This piece bolts a 200 W servo motor to its machine and carries the shaft's locating bearing. Datum: mounting face z = 0 on the shaft axis, positive toward the machine.
- Machine: 80 mm square face, pilot 70 h7 × 3 mm, M6 screws at 45° on a 90 mm circle. It takes about 24 W of heat.
- Bearing: 35 mm outside, z −10.9 to +0.1; 414 N radial, 98 N axial.
- Clamp plate on the bearing's rear face: 39 mm across, four ears of radius 3.2 mm round M3 threads at radius 20.4 mm, 30° and every 90°. Its screws enter from the machine side.
- Motor frame: front face at z = −8, bore 71 mm, growing 0.03 mm in assembly. M4 screws come from behind at (21.5, 35), repeated every 90°; a 3 mm dowel at (−21, 34) stands 3 mm out.
- A retaining ring passes in from the front. It is 21.5 mm across in its groove, but over 22 mm while it is spread to slide along the 15 mm shaft.
- Nothing behind z = −12.3.
- 30,000 a year.

At 30,000 a year a die casting pays for its tool, and aluminium carries the heat into the machine. A380 comes out close to shape, with 0.5 mm left where faces are turned. The back has eight pockets between ribs about 3 mm thick, which thin the metal behind the pilot from at least 12 mm to 8 mm. That and the rim, 9 mm as cast, are still thick for a die casting and may hold pores, so the first castings must be sawn through there and looked at.

The bearing seat and the rear spigot lie on the same side, so one chucking cuts both and keeps them coaxial. The spigot is 71.05 mm, because the frame's bore grows by 0.03 mm and a 71 mm spigot would go loose. The bearing stops against a lip relieved inside 30 mm, so it touches only the outer ring. The 23 mm shaft hole passes the retaining ring.

The clamp plate lies in a nest 1.2 mm deep with 0.15 mm of play, which centres and clocks it while its screws are driven from the other side. Their heads sink into a recess 1 mm below the pilot's end, clear of the machine.

The part in CadQuery (millimetres):

```python
"""Front flange."""

import math
import cadquery as cq

STOCK = 0.5  # left on the castings for machining
LEAD_IN, EDGE_BREAK = 0.4, 0.3
SPIGOT_TIGHT = 0.05  # over the frame's seats as bored; the shrink opens these by 0.03 to 0.04, which leaves a tap fit
CLEAR = {2: 2.4, 3: 3.4, 4: 4.5}  # clearance holes, ISO 273
FLANGE, FLANGE_T, FLANGE_R = 80, 8, 4.5
MOUNT_CIRCLE, MOUNT_HOLE = 90, 7
PILOT_D, PILOT_H = 70, 3
RECESS_D, RECESS_Z = 49, 2
SHAFT_HOLE = 23  # passes the circlip, and the sleeve that backs the bearing's inner ring as the shaft is pressed in
SPIGOT_D, SPIGOT_H = 71, 2.5
HUB_R, POCKET_R, POCKET_Z = 21, 33.2, -5
PLATE_SCREW_R, PLATE_SCREW_ANGLE = 20.4, 30
NEST_H, NEST_PLAY = 1.2, 0.15  # the recess that centres and clocks the bearing plate
TIE_AT = (21.5, 35)
DOWEL_AT = (-21, 34)
DOWEL_D = 3
DOWEL_OUT = 3
FRONT_BEARING, FRONT_BEARING_Z = (15, 35, 11, 21.4), -10.9  # 6202
PLATE_OD = 39
PLATE_EAR = 3.2
PLATE_NIP = 0.2  # the outer ring, which may be 0.12 narrow, stands so far proud of its seat; the screws get 0.5 N m


def polar(r, angle):
    return r * math.cos(math.radians(angle)), r * math.sin(math.radians(angle))


def around(points, count):
    """Points (x, y) repeated evenly round the origin."""
    turns = [polar(1, 360 * k / count) for k in range(count)]
    return [(round(x * c - y * s, 6), round(x * s + y * c, 6)) for c, s in turns for x, y in points]


def turned(points):
    """A half section (r, z[, radius]) revolved about z."""
    sketch = cq.Sketch().polygon([p[:2] for p in [*points, points[0]]])
    for x, y, radius in (p for p in points if len(p) == 3):
        sketch = sketch.reset().vertices(cq.selectors.NearestToPointSelector((x, y, 0))).fillet(radius)
    return cq.Workplane("XZ").placeSketch(sketch.reset()).revolve(360, (0, 0, 0), (0, 1, 0))


def level(z):
    return cq.Workplane("XY", origin=(0, 0, z))


TIES = around([TIE_AT], 4)
MOUNTS = around([polar(MOUNT_CIRCLE / 2, 45)], 4)
PLATE_SCREWS = around([polar(PLATE_SCREW_R, PLATE_SCREW_ANGLE)], 4)
SINK_D = 6.8  # takes the head of ISO 10642 M3
HUB_Z = FRONT_BEARING_Z + PLATE_NIP
NEST_Z = HUB_Z - NEST_H
LIP_Z = FRONT_BEARING_Z + FRONT_BEARING[2]
SPIGOT_R = (SPIGOT_D + SPIGOT_TIGHT) / 2
SPIGOT_Z = -FLANGE_T - SPIGOT_H
FRONT_SEAT_R = FRONT_BEARING[1] / 2
FLANGE_BORE = [(FRONT_SEAT_R + LEAD_IN + NEST_H, NEST_Z), (FRONT_SEAT_R, HUB_Z + LEAD_IN), (FRONT_SEAT_R, LIP_Z), (15, LIP_Z), (14.5, LIP_Z + 0.5),
               (SHAFT_HOLE / 2, LIP_Z + 0.5), (SHAFT_HOLE / 2, RECESS_Z + 1)]
FLANGE_SPIGOT = [(SPIGOT_R - LEAD_IN, SPIGOT_Z), (SPIGOT_R, SPIGOT_Z + LEAD_IN), (SPIGOT_R, -FLANGE_T)]
FLANGE_PILOT = [(PILOT_D / 2 - LEAD_IN, PILOT_H), (PILOT_D / 2, PILOT_H - LEAD_IN), (PILOT_D / 2, 0)]
FLANGE_RECESS = [(RECESS_D / 2 + EDGE_BREAK, PILOT_H), (RECESS_D / 2, PILOT_H - EDGE_BREAK), (RECESS_D / 2, RECESS_Z),
                 (SHAFT_HOLE / 2 + EDGE_BREAK, RECESS_Z), (SHAFT_HOLE / 2 - EDGE_BREAK, RECESS_Z - 2 * EDGE_BREAK)]
MOUNT_MOUTH_R, TIE_MOUTH_R = MOUNT_HOLE / 2 + EDGE_BREAK, 2 + EDGE_BREAK
SWING_R = 58  # clears the corners


def flange_casting():
    """The front flange as it leaves the die, which parts at its face."""
    back = -FLANGE_T - STOCK
    # eight pockets between ribs
    plan = (
        cq.Sketch()
        .circle(POCKET_R - 0.5)
        .circle(HUB_R + 0.5, mode="s")
        .parray(PLATE_SCREW_R, 0, 360, 4)
        .circle(5, mode="s")
        .reset()
        .parray(27, 0, 360, 8)
        .rect(16, 3, mode="s")
        .reset()
        .vertices()
        .fillet(1.5)
        .reset()
    )
    pockets = (
        level(POCKET_Z)
        .placeSketch(plan)
        .extrude(-14, taper=-3)
        .faces(">Z")
        .edges()
        .fillet(1)
        .rotate((0, 0, 0), (0, 0, 1), PLATE_SCREW_ANGLE)
    )
    square = cq.Sketch().rect(FLANGE, FLANGE).vertices().fillet(FLANGE_R).reset()
    casting = level(STOCK).placeSketch(square).extrude(back - STOCK, taper=1.5).faces("<Z").edges().fillet(1.2)
    face = turned([(0, 0), (38, 0), (38, STOCK), (PILOT_D / 2 + STOCK + 0.15, STOCK, 0.8), (PILOT_D / 2 + STOCK, PILOT_H), (RECESS_D / 2 - STOCK, PILOT_H),
                   (RECESS_D / 2 - STOCK - 0.6, RECESS_Z + STOCK, 0.8), (0, RECESS_Z + STOCK)])
    hub = turned([(0, -FLANGE_T), (0, NEST_Z - STOCK), (24.6, NEST_Z - STOCK), (27, back - 0.5, 1), (31, back - 0.5, 1), (32.2, SPIGOT_Z - STOCK),
                  (SPIGOT_R + STOCK, SPIGOT_Z - STOCK), (SPIGOT_R + STOCK + 0.15, back, 0.8), (38, back), (38, -FLANGE_T)])
    return casting.union(face).union(hub).cut(pockets)


def plate_nest():
    """The bearing plate's outline with play, as deep as its recess."""
    rim = PLATE_OD / 2 + NEST_PLAY
    return (
        level(NEST_Z)
        .circle(rim)
        .extrude(NEST_H)
        .pushPoints(PLATE_SCREWS)
        .circle(PLATE_EAR + NEST_PLAY)
        .extrude(NEST_H)
        .edges("|Z")
        .filter(lambda e: abs(math.hypot(e.Center().x, e.Center().y) - rim) < 0.01 and abs(e.Center().y) > 0.01)
        .fillet(2 - NEST_PLAY)
    )


flange = (
    flange_casting()
    .cut(turned([(0, -20), (SWING_R, -20), (SWING_R, -FLANGE_T), *FLANGE_SPIGOT[::-1], (28, SPIGOT_Z), (28, NEST_Z), *FLANGE_BORE, (0, RECESS_Z + 1)]))
    .cut(turned([(PILOT_D / 2 - LEAD_IN, 5), *FLANGE_PILOT, (SWING_R, 0), (SWING_R, 5)]))
    .cut(turned([(0, PILOT_H), *FLANGE_RECESS, (0, FLANGE_RECESS[-1][1])]))
)
flange = (
    flange.edges()
    .filter(lambda e: all(abs(e.positionAt(t).z) < 1e-4 for t in (0, 0.4, 1)) and e.startPoint().Length > FLANGE / 2)
    .chamfer(EDGE_BREAK)
)
flange = flange.cut(plate_nest())
flange = flange.newObject(flange.faces("<Z").val().innerWires()[0].Edges()).chamfer(EDGE_BREAK)

underside = cq.Workplane(cq.Plane(origin=(0, 0, -FLANGE_T), xDir=(1, 0, 0), normal=(0, 0, -1)))
for side in (level(0), underside):
    flange = flange.copyWorkplane(side).pushPoints(MOUNTS).cskHole(MOUNT_HOLE, 2 * MOUNT_MOUTH_R, 90)
flange = flange.copyWorkplane(level(0)).pushPoints(TIES).cskHole(4, 2 * TIE_MOUTH_R, 90)  # M4
flange = flange.copyWorkplane(level(RECESS_Z)).pushPoints(PLATE_SCREWS).cskHole(CLEAR[3], SINK_D, 90)
flange = flange.cut(level(-FLANGE_T).center(*DOWEL_AT).circle(DOWEL_D / 2 + 0.05).extrude(DOWEL_OUT + 0.5))

result = flange
```
